Three vanes slide in the rotor of an oil-lubricated vacuum pump and divide its crescent-shaped space into cells. No springs press them outward.

- Rotor: 172 mm diameter, with radial slots 8 mm wide and 48.2 mm deep.
- Bore: 200 mm diameter, honed iron, its axis 13.9 mm below the rotor's. The end plates stand 224 mm apart.
- Speed 1,460 rpm. A vane must seal against the bore all the way round, and at least 40% of it must stay in its slot.
- Up to 0.1 N/mm² acts across the part that stands out.
- Vanes reach 120 °C while the iron barrel is at 80 °C; they must not jam between the plates.
- If the oil fails, the vane should wear and the bore should not.
- Gas from the discharging cell must not be carried under the vane past the top of the bore.
- 1,200 vanes a year.

Centrifugal force has to seal the tip, and a dry run must not ruin the bore. I mill the vane from aluminium 2618 and leave it bare, so that it is the softer partner. It weighs 0.23 kg, and 0.23 kg x (153 rad/s)² x 0.062 to 0.09 m gives a centrifugal force of 330 to 480 N. The vane's sliding in and out takes 0.23 x 153² x 0.0118 = 64 N from it at the top of the bore and adds 0.23 x 153² x 0.016 = 86 N at the bottom, so 270 to 570 N press on the bore.

At 48 mm high it comes out 27.9 mm at most, and 20 mm stay in the slot. Bending there is 0.1 x 27.9² / 2 / (6.9² / 6) = 4.9 N/mm².

Length follows from heat. At 223.5 mm the cold end play is 0.5 mm; the vane grows 0.49 mm and the barrel 0.13 mm, so 0.14 mm is left.

The tip has a 6 mm radius. The contact wanders 0.9 mm to each side as the vane leans against the bore, and stays on the round.

Three channels, 12 mm wide and 1 mm deep, run up the trailing flank. They join the slot's root to the cell behind, not to the discharging one.

The part in CadQuery (millimetres):

```python
"""Vane. Aluminium alloy, left bare so that it wears before the bore if the oil fails. The channels vent the slot's root on the trailing flank,
so that no gas from the discharging cell is carried past the top seal"""

import math

import cadquery as cq

VANE_H, VANE_T, VANE_L, VANE_TIP_R = 48, 7.9, 223.5, 6  # at 120 C in a barrel of 80 C, 0.14 of end play is left
CHANNEL_XS, CHANNEL_W, CHANNEL_DEPTH = (-70, 0, 70), 12, 1

# height at which the tip's arc meets the flanks
flank_h = VANE_H - VANE_TIP_R + math.sqrt(VANE_TIP_R**2 - (VANE_T / 2) ** 2)

vane = (
    cq.Workplane("YZ")
    .moveTo(-VANE_T / 2, 0)
    .lineTo(VANE_T / 2, 0)
    .lineTo(VANE_T / 2, flank_h)
    .threePointArc((0, VANE_H), (-VANE_T / 2, flank_h))
    .close()
    .extrude(VANE_L / 2, both=True)
)

# the channels run out past the root and the tip
channels = (
    cq.Workplane("XZ", origin=(0, -VANE_T / 2, 0))
    .pushPoints([(x, VANE_H / 2) for x in CHANNEL_XS])
    .rect(CHANNEL_W, VANE_H + 2 * CHANNEL_W)
    .extrude(-CHANNEL_DEPTH)
)

result = vane.cut(channels)
```
